Each tail fin plugs onto the end of its boom and must come off for transport. The boom ends in a spigot 17.94 mm in diameter and 50 mm long, with a flat shoulder at its root. You're designing the half of the joint that stays in the fin.

Take z from the shoulder, along the spigot. An M4 cap screw with a 7 mm head enters from one side at z = 32 and threads into the spigot. In the fin, the part will be bonded into a slot in a 6 mm plywood core and through a plywood former; both can be cut to suit. The fairing around it leaves 36 mm across.

At 35 m/s the tail loads the joint with 60 N up or down, 130 mm behind the shoulder, and twists it with up to 6 N m. It should slide on by hand and not rattle. 200 a year, two per aircraft.

A hand-sliding fit without rattle calls for a true bore, so this is a turned tube of 6061-T6, reamed to 18 mm. On the spigot that leaves 0.06 mm. A 0.5 mm chamfer at the mouth helps it start.

The outside is 24 mm, for a 3 mm wall and a good bonding surface. The length is 52 mm, so it covers the whole spigot when its mouth meets the shoulder. The long overlap spreads the bending: 60 N × 130 mm is 7.8 N m over 50 mm.

The lock screw only has to stop twist and withdrawal. At z = 32 a 4.5 mm hole goes through one wall, with a flat 7.5 mm seat milled 1 mm deep so the head sits square on the round. Twist of 6 N m at 9 mm radius is 667 N. On the 2 mm of wall left under the head, 4 mm wide, that is about 83 MPa, well below yield.

The model, in build123d:

```python
"""Fin socket."""

from functools import cache
from build123d import *

M4_HOLE = 4.5
LEAD_IN = 0.5
SPIGOT_D = 18
SPIGOT_L = 50
FIN_SOCKET_D = 24
FIN_LOCK = 32
FIN_LOCK_SEAT = 11
FIN_LOCK_HEAD = 7.5


def rod(d, start, end):
    """A cylinder from one point to another."""
    way = Vector(end) - Vector(start)
    return Solid.make_cylinder(d / 2, way.length, Plane(origin=start, z_dir=way))


def turned(profile):
    """A round piece about z, from its half section (radius, z)."""
    with BuildPart() as piece:
        with BuildSketch(Plane.XZ):
            Polygon(*profile, align=None)
        revolve(axis=Axis.Z)
    return piece.part


def stepped(lands, bore=0):
    """Half section of a turned piece from its lands (diameter, from, to), with a lead-in at each end."""
    points = [(d / 2, z) for d, start, end in lands for z in (start, end)]
    (r0, z0), (r1, z1) = points[0], points[-1]
    return [(bore / 2, z0), (r0 - LEAD_IN, z0), (r0, z0 + LEAD_IN), *points[1:-1], (r1, z1 - LEAD_IN), (r1 - LEAD_IN, z1), (bore / 2, z1)]


FIN_SOCKET = [(FIN_SOCKET_D, 0, SPIGOT_L + 2)]


def cross_hole(z, radius, seat, head, shank):
    return [rod(head, (seat, 0, z), (radius + 1, 0, z)), rod(shank, (0, 0, z), (radius, 0, z))]


@cache
def make_fin_socket():
    with BuildPart() as socket:
        add(turned(stepped(FIN_SOCKET, SPIGOT_D)))
        chamfer(socket.faces().sort_by(Axis.Z)[0].inner_wires()[0].edges(), LEAD_IN)
        add(cross_hole(FIN_LOCK, FIN_SOCKET_D / 2, FIN_LOCK_SEAT, FIN_LOCK_HEAD, M4_HOLE), mode=Mode.SUBTRACT)
    return socket.part


result = make_fin_socket()
```
